On top of a robot's elbow sits a small junction box with a valve block inside. The box is only a floor with two upright ends; the top and both sides are open. Close them.

From the centre of the floor's underside: the ends stand 150 mm apart over their outsides and fold inward at the top, with their upper face at 118 mm. Those folds have four M4 threads, 126 mm apart along the box and 120 across. The floor is 160 mm wide. Cable glands stick out of both ends, so keep clear of these. Hoses pass alongside, and leave 190 mm of width.

Fitters open it to reach valves and plugs, often from a ladder. It moves with the arm in a dusty shop, but needs no watertight seal. 400 a year.

If one piece covers the top and both sides, lifting it bares the valves from three directions. So I fold a U from 2 mm DC01 with just two bends, then tumble it and powder coat it.

The top is 150 mm long, flush with the box's ends, so nothing hangs over the glands. The sides stand 170 mm apart over their outsides. That clears the floor's edges by 3 mm each, and the lid drops on without scraping. They reach down 120 mm in all, level with the underside of the floor, and overlap its edge to keep falling dust out. Their lower corners are rounded by 3.

Four M4 screws go in from above, where a fitter on a ladder can see them. The 4.5 mm holes give 0.25 mm each way. A fold that is half a degree out moves its threads by 1 mm, but the box's ends are free at the top, and less than 50 N by hand springs one that far.

The part in CadQuery (millimetres):

```python
"""Box lid: x runs along the box; z = 0 is the underside of the lid's top, 118 above the underside of the box's floor."""

import cadquery as cq

CLEARANCE = 4.5  # M4, ISO 273 holes
BOX_SIZE = (150, 170, 120)
BOX_WALL = 2
BEND_ROOM = 2 * BOX_WALL
BOX_HALF = BOX_SIZE[0] / 2 - BEND_ROOM

length, width, height = BOX_SIZE
base = cq.Workplane("XY", origin=(0, 0, BOX_WALL - height))

inside = (
    base.box(length, width - 2 * BOX_WALL, height - BOX_WALL, centered=(True, True, False))
    .edges("|X and >Z")
    .fillet(BOX_WALL)
)

result = (
    base.box(length, width, height, centered=(True, True, False))
    .edges("|X and >Z")
    .fillet(BEND_ROOM)
    .cut(inside)
    .edges("|Y and <Z")
    .fillet(3)
    .faces(">Z")
    .workplane(origin=(0, 0, 0))
    .rarray(2 * (BOX_HALF - 8), 2 * 60, 2, 2)
    .hole(CLEARANCE)
)
```
